- The front plate that carries the operator's controls on a glue robot.
- It lies on the flat, sloping front of a sheet-steel shell, 620 mm wide and 63 mm high. Datum: the middle of the plate, x to the right.
- The shell has M3 nuts at x -303, 0 and 303, 25.5 mm above and below the middle. Behind the controls it has a window from x -241 to -38, 46 mm high.
- Controls on the middle line: pressure gauge with a 40 mm case at x -208; air regulator with M30 thread at -147; stop button, M16, at -93; start button, M16, at -57.
- An M4 earth stud is needed on the back, at x -116.
- Pressed by hand all day and wiped clean of glue. 200 a year.

The plate only has to be flat, stiff over a 46 mm window and easy to wipe. Sheet steel of 1.5 mm does that without a fold, since the shell backs it everywhere else.

It measures 618 x 62 mm, which nearly fills the flat. Its corners have a 2 mm radius.

The laser cuts every hole with the outline: 41 mm for the gauge, 30.5 mm for the regulator and 16.3 mm for each button. That is 0.3 to 1 mm of play, which bezels and nuts hide. Six 3.4 mm holes take the screws.

The earth stud is welded before powder coating, so no burn mark shows, and is masked to keep its contact bare.

The part in build123d (millimetres):

```python
"""Control panel."""

from build123d import *

RIGHT = (1, 0, 0)
REAR = (0, 1, 0)
UP = (0, 0, 1)
CLEARANCE = {3: 3.4, 4: 4.5, 5: 5.5, 6: 6.6, 8: 9.0}


def grid(xs, ys, zs):
    """All points of a pattern; each argument is one value or several."""
    many = lambda v: v if isinstance(v, (list, tuple)) else (v,)
    return [(x, y, z) for x in many(xs) for y in many(ys) for z in many(zs)]


def pair(half, about=0):
    return about - half, about + half


def row(count, pitch, about=0):
    return [about + (i - (count - 1) / 2) * pitch for i in range(count)]


HALF_W = 310
SHELL_T = 1.5
PANEL_H = 62
PANEL_SCREWS = (row(3, 303), pair(25.5))
GAUGE_X, REGULATOR_X, STOP_X, START_X = -208, -147, -93, -57
CUT = Mode.SUBTRACT


def facing(spot, way):
    """A place whose z axis points that way."""
    return Plane(spot, REAR if way[0] else RIGHT, way).location


def boss(spots, way, d, length, mode=Mode.ADD):
    with Locations(*[facing(spot, way) for spot in spots]):
        Cylinder(d / 2, length, align=(Align.CENTER, Align.CENTER, Align.MIN), mode=mode)


def drill(spots, way, d, depth):
    boss(spots, way, d, depth, CUT)


def outline(plane, corners):
    """A sketch through corners (a, b) or (a, b, radius)."""
    with BuildSketch(plane) as sketch:
        with BuildLine():
            Polyline([c[:2] for c in corners], close=True)
        make_face()
        for a, b, radius in (c for c in corners if len(c) == 3):
            fillet(sketch.vertices().sort_by_distance((a, b, 0))[0], radius)
    return sketch.sketch


SKETCH_PLANES = {"x": (Plane.YZ, 1, RIGHT), "y": (Plane.XZ, -1, REAR), "z": (Plane.XY, 1, UP)}


def prism(axis, span, corners, mode=Mode.ADD):
    """Extrudes an outline along an axis; its corners are in the other two coordinates."""
    plane, sense, way = SKETCH_PLANES[axis]
    extrude(outline(plane.offset(sense * min(span)), corners), abs(span[1] - span[0]), way, mode=mode)


def rounded(spans_a, spans_b, radius):
    (a0, a1), (b0, b1) = spans_a, spans_b
    return [(a0, b0, radius), (a1, b0, radius), (a1, b1, radius), (a0, b1, radius)]


with BuildPart() as panel:
    prism("z", (0, SHELL_T), rounded(pair(HALF_W - 1), pair(PANEL_H / 2), 2))
    drill(grid(*PANEL_SCREWS, 0), UP, CLEARANCE[3], SHELL_T)
    for x, d in ((GAUGE_X, 41), (REGULATOR_X, 30.5), (STOP_X, 16.3), (START_X, 16.3)):
        drill([(x, 0, 0)], UP, d, SHELL_T)

result = panel.part
```
